This is the fixed part of a drone's rotor motor: it carries the stator and the shaft's bearings, and passes 250 N of thrust and 18 N m of torque into a mount. From the mount's rim, outward positive, the bearings (25 x 37 x 7) lie at 4 to 11 and 47 to 54 mm, and the stator, with a 46 mm bore, at 20 to 53; its leads come down 45.5 mm from the axis. The mount has a bore of 76 mm, 17.5 deep, a rim 82 across, and four radial 4.5 mm holes at 90°, 6 mm below the rim; in some motors a plate 4.76 mm thick, with two 3.4 mm holes 69 mm apart, at 45° to the radial ones, is fixed to the base's inner end within that bore. Mist and dust reach it, and 240,000 are needed a year.

I cast spigot, flange and bearing tower as one piece in A380, which also leads the stator's heat into the mount. Only the fits are turned, from both ends.

The spigot measures 75.96 mm and is 12 mm long, which leaves room for the plate. Four M4 threads in it take the radial screws. At 38 mm radius, 18 N m puts about 120 N on each. Two M3 threads in its end hold the plate, and every base has them, so that there is one type.

The tower is turned 0.06 mm over the stator's bore, for a press fit. Round the outer bearing it is relieved to 45.9 mm, so that the stator doesn't squeeze that seat. Each bearing goes in from its own end against a shoulder, into a seat of 36.98 mm.

The flange ends at 41 mm radius, so the leads pass outside it.

The model, in build123d:

```python
"""Motor base. z runs outward along the shaft, and the mount's rim lies at z = 48."""

import math
from collections import namedtuple
from build123d import *

Z = Vector(0, 0, 1)
CUT = Mode.SUBTRACT
BOTH = (1, -1)
THREAD_PITCH = {3: 0.5, 4: 0.7, 5: 0.8, 6: 1, 10: 1.5}  # ISO 261, coarse
MOUNT_D = 82
MOUNT_Z = 48
SPIGOT_D = 76
SPIGOT_Z = 36
BEARING_D, BEARING_W, BEARING_Z = 37, 7, (52, 95)  # 6805
STATOR_Z = 68
TOWER_D = 46
PLATE_SCREW_R = 34.5
Bore = namedtuple("Bore", "at along d depth tap ream", defaults=(0, False))  # tap: the length of its thread


def sin(angle):
    return math.sin(math.radians(angle))


def cos(angle):
    return math.cos(math.radians(angle))


def outline(points, r=0):
    """A polygon with round corners; a third number gives a corner a radius of its own."""
    if sum(a[0] * b[1] - a[1] * b[0] for a, b in zip(points, [*points[1:], points[0]])) < 0:
        points = points[::-1]
    with BuildSketch(mode=Mode.PRIVATE) as sketch:
        Polygon(*[p[:2] for p in points], align=None)
        for p in points:
            if radius := (p[2] if len(p) > 2 else r):
                fillet(sketch.vertices().sort_by_distance((*p[:2], 0))[0], radius)
    return sketch.face()


def turned(points, plane=Plane.XY, mode=Mode.ADD):
    """Revolves (radius, height) about a plane's normal."""
    return revolve(plane * (Plane.XZ * outline(points)), Axis(plane.origin, plane.z_dir), mode=mode)


def drill(bores):
    """Each hole ends in the drill's point; a thread is drawn at its major diameter."""
    tools = []
    for bore in bores:
        r = (bore.d - THREAD_PITCH[bore.d] if bore.tap else bore.d) / 2
        thread = [(bore.d / 2, bore.tap), (r, bore.tap)] if bore.tap else []
        tools.append(turned([(0, -0.5), (bore.d / 2, -0.5), *thread, (r, bore.depth - 0.6 * r), (0, bore.depth)], Plane(bore.at, z_dir=bore.along), Mode.PRIVATE))
    add(tools, mode=CUT)


MOTOR_SCREW_WAYS = [Vector(cos(a), sin(a)) for a in (45, 135, 225, 315)]
MOTOR_SCREW_Z = (MOUNT_Z + SPIGOT_Z) / 2
BASE_BORES = [*[Bore(way * SPIGOT_D / 2 + Z * MOTOR_SCREW_Z, -way, 4, 11, 8) for way in MOTOR_SCREW_WAYS],
              *[Bore((0, s * PLATE_SCREW_R, SPIGOT_Z), Z, 3, 9.5, 7) for s in BOTH]]


def motor_base_casting():
    """Spigot, flange and bearing tower"""
    with BuildPart() as part:
        turned([(38.3, SPIGOT_Z), (38.6, 47.6), (MOUNT_D / 2, 47.6), (40.8, 51.5), (24.8, 51.5, 1.5), (24.4, 68.4), (23.9, 68.4), (23.3, 102),
                (18.2, 102), (18, 95.4), (17.3, 95.4), (16.9, 77), (17.3, 58.6), (17.9, 58.6), (18.2, 48), (31, 48, 1.5), (31.5, SPIGOT_Z)])
    return part.part


BASE_SPIGOT = [(SPIGOT_D / 2 - 0.52, SPIGOT_Z), (SPIGOT_D / 2 - 0.02, SPIGOT_Z + 0.5), (SPIGOT_D / 2 - 0.02, MOUNT_Z), (42, MOUNT_Z)]
BASE_TOWER = [(TOWER_D / 2 - 0.55, 102), (TOWER_D / 2 - 0.05, 101), (TOWER_D / 2 - 0.05, 86), (TOWER_D / 2 + 0.03, 84), (TOWER_D / 2 + 0.03, STATOR_Z), (26, STATOR_Z)]
BASE_SEATS = [[(BEARING_D / 2 + 0.5, mouth), (BEARING_D / 2 - 0.01, mouth + way * 0.5), (BEARING_D / 2 - 0.01, floor), (16.5, floor)]
              for mouth, floor, way in ((48, BEARING_Z[0] + BEARING_W, 1), (102, BEARING_Z[1], -1))]


def turn_away(path):
    turned([*path, (path[-1][0], path[0][1])], mode=CUT)


with BuildPart() as part:
    add(motor_base_casting())
    for path in (BASE_SPIGOT, BASE_TOWER, *BASE_SEATS):
        turn_away(path)
    drill(BASE_BORES)

result = part.part
```
